A cross tube in a grab's jaw needs its open ends shut for good, so that water and grit can't rust it from inside. That is this part's only job.

The tube measures 60 mm outside and 50 inside, of weldable structural steel, hot finished, so its bore varies somewhat. Its end stands 3 mm outside the last rib's face. Taking the tube's end as datum, you have 50 mm outward before the part would stick out past the blade. The ends scrape along walls and rubble. The tube has its own vent hole, so trapped air is no concern. Make 600 a year, and keep them cheap.

The cap is welded on, as anything pressed or screwed would be knocked out by rubble. It is S355 like the tube and turned from a slice of bar, which is simple enough for a cheap part.

The disc is 60 mm across, flush with the tube, and 12 mm thick, so scraping has plenty to wear before it opens the tube. A 4 mm chamfer takes off the outer corner, which would otherwise catch on walls.

A spigot 4 mm long centres the cap while it is tacked. It measures 48.4 mm, 1.6 less than the tube's bore, so it still goes into a tube whose wall runs thick. A 1 mm chamfer leads it in.

The model, in FreeCAD:

```python
"""Small cap."""

import FreeCAD as App
import Part
from FreeCAD import Vector

LEAD = 1  # lead-in chamfer of bores, spigots and seats
SMALL_TUBE_D = 60
SMALL_TUBE_WALL = 5
CAP_T = 12
CAP_SPIGOT = 4
CAP_PLAY = 1.6
CAP_CHAMFER = 4


def cap_spigot(d, wall):
    return d - 2 * wall - CAP_PLAY


d = SMALL_TUBE_D
wall = SMALL_TUBE_WALL

r = d / 2
spigot_r = cap_spigot(d, wall) / 2

# half section in the XZ plane, revolved about Z
profile = Part.makePolygon([
    Vector(0, 0, -CAP_SPIGOT),
    Vector(spigot_r - LEAD, 0, -CAP_SPIGOT),
    Vector(spigot_r, 0, -CAP_SPIGOT + LEAD),
    Vector(spigot_r, 0, 0),
    Vector(r, 0, 0),
    Vector(r, 0, CAP_T - CAP_CHAMFER),
    Vector(r - CAP_CHAMFER, 0, CAP_T),
    Vector(0, 0, CAP_T),
    Vector(0, 0, -CAP_SPIGOT),
])
result = Part.Face(profile).revolve(Vector(0, 0, 0), Vector(0, 0, 1), 360)

Part.show(result)
```
